A rover's tyre is held by squeezing its beads, and this part presses on the outer one. Heights are from the rim's outer face.

- The tyre's bead surrounds the rim from 74 to 86.4 mm diameter and stands 0.7 mm proud of its face. It must be pressed level. Beyond 86.4 mm the tyre's sidewall stands further out, so the bead lies in a recess.
- The rim's face has four round seats, 8.6 mm across and 2 mm deep, on a 58 mm circle. An M3 screw comes through each from inside the rim; its tip ends 2 mm above the face.
- Four M4 screws on a 20 mm circle, turned 45 degrees from the seats, pass through from outside to hold the wheel on its hub. Their heads are 7 mm across.
- It must sit centrally and not turn on the rim.
- Stones and mud strike its outside.
- 400 a year.

The bead needs even pressure all round, so the part is a plain disc, 85 mm across. It covers 5.5 mm of the bead's width and still fits inside the 86.4 mm recess.

Four bosses, 8 mm across and 2 mm high, drop into the rim's seats. They centre the disc and stop it turning, and they give depth for the threads. The hole for each M3 insert is 4.8 mm deep; the 4 mm disc alone would be pierced. With the boss, 1.2 mm of material stays closed on the outside, so mud can't reach these threads.

It is printed in ASA with its outer face on the bed, which makes the visible side smooth and lets the bosses grow upward without supports. Four 4.5 mm holes pass the hub screws.

CAD program (CadQuery, mm):

```python
"""Wheel disc."""

import math
import cadquery as cq

CLEAR = {2.5: 2.9, 3: 3.4, 4: 4.5}
INSERT_HOLE, SHORT_INSERT_L = {2.5: 3.5, 3: 4, 4: 5}, 4  # the slim heat-set inserts of the shop's stock
LEAD_IN = 0.5
WHEEL_PCD = 20
WHEEL_HOLES = [(WHEEL_PCD / 2 * math.cos(a), WHEEL_PCD / 2 * math.sin(a)) for a in map(math.radians, (0, 90, 180, 270))]
BEAD_PCD = 58
DISC_BOSS_D = 8
DISC_BOSS_H = 2
BEAD_SCREWS = [(BEAD_PCD / 2 * math.cos(a), BEAD_PCD / 2 * math.sin(a)) for a in map(math.radians, (45, 135, 225, 315))]
DISC_D = 85
DISC_T = 4


def insert_holes(points, z, d, depth):
    """The holes for heat-set inserts, up from a face that looks down."""
    return cq.Workplane("XY", origin=(0, 0, z)).pushPoints(points).circle(INSERT_HOLE[d] / 2).extrude(depth)


disc = (
    cq.Workplane("XY")
    .circle(DISC_D / 2)
    .extrude(DISC_T)
    .faces(">Z")
    .chamfer(LEAD_IN)
    .faces(">Z")
    .workplane(origin=(0, 0, DISC_T))
    .pushPoints(WHEEL_HOLES)
    .hole(CLEAR[4])
)

# Bosses that centre and clock it on the rim, and take the bead screws
bosses = cq.Workplane("XY").pushPoints(BEAD_SCREWS).circle(DISC_BOSS_D / 2).extrude(-DISC_BOSS_H)
disc = disc.union(bosses).faces("<Z").chamfer(LEAD_IN)
disc = disc.cut(insert_holes(BEAD_SCREWS, -DISC_BOSS_H, 3, SHORT_INSERT_L + 0.8))

result = disc
```
